On one side of a driverless vehicle an opening gives access to the power electronics. Its cover also carries the charging contacts and a key switch that frees the brakes for pushing.

The opening is 412 × 232 mm with 6 mm corners, in a 5 mm side plate. Behind it are four M5 threads at ±194 across and ±103 up from its centre.

The contact block's face, 160 × 60 mm with 4 mm corners, stands 5 mm in front of its mounting flange and is centred in the opening. It has four M4 threads on 184 × 40 mm. The switch needs a 22.3 mm hole and a 28 mm collar outside; put it where a docking arm on the contacts won't touch it.

Nothing except the switch's thin collar may stick out, since racks' legs pass close by. The dock presses lightly on the contacts. Sixty a year.

A cover of the same 5 mm as the side plate sits on the threaded strips behind the opening and ends flush with the skin. The contact block, mounted from behind, then also ends flush, because its face stands exactly 5 mm forward.

The panel is 410 × 230 mm with 5 mm corners, which leaves an even 1 mm gap. The block's window is 161 × 61 mm, 0.5 mm clear on each side. All eight screws are countersunk, M5 at the corners and M4 beside the window, so no head can catch a rack's leg.

The key switch sits on the centre line, 75 mm above the contacts' middle. Its collar ends about 30 mm above the contact window.

Mild steel S235 is stiff enough here and takes the same powder coat as the body. Laser cutting makes the outline and openings in one pass; only the countersinks follow.

The part in CadQuery (millimetres):

```python
"""Charging panel."""

import cadquery as cq

SKIN_T = 5
BUTTON_HOLE = 22.3
CHARGE_W, CHARGE_H, CHARGE_SCREWS = 160, 60, (184, 40)
RELEASE_UP = 75
PANEL_W = 410
PANEL_H = 230
PANEL_R = 5
PANEL_SCREW_X, PANEL_SCREW_Z = 194, 103
CLEAR = {3: 3.4, 4: 4.5, 5: 5.5, 6: 6.6, 8: 9, 10: 11, 12: 13.5}  # ISO 273 medium


def plate(w, h, r):
    return (
        cq.Workplane("XY")
        .box(w, h, SKIN_T, centered=(True, True, False))
        .edges("|Z")
        .fillet(r)
    )


def sunk(body, d, a, b):
    """Countersunk hole for an ISO 10642 screw."""
    return (
        body.faces(">Z")
        .workplane(origin=(0, 0, SKIN_T))
        .rarray(a, b, 2, 2)
        .cskHole(CLEAR[d], 2 * 1.12 * d, 90)
    )


panel = (
    plate(PANEL_W, PANEL_H, PANEL_R)
    .cut(plate(CHARGE_W + 1, CHARGE_H + 1, 4))
    .faces(">Z")
    .workplane(origin=(0, 0, SKIN_T))
    .pushPoints([(0, RELEASE_UP)])
    .hole(BUTTON_HOLE)
)
panel = sunk(panel, 5, 2 * PANEL_SCREW_X, 2 * PANEL_SCREW_Z)
panel = sunk(panel, 4, *CHARGE_SCREWS)

result = panel
```
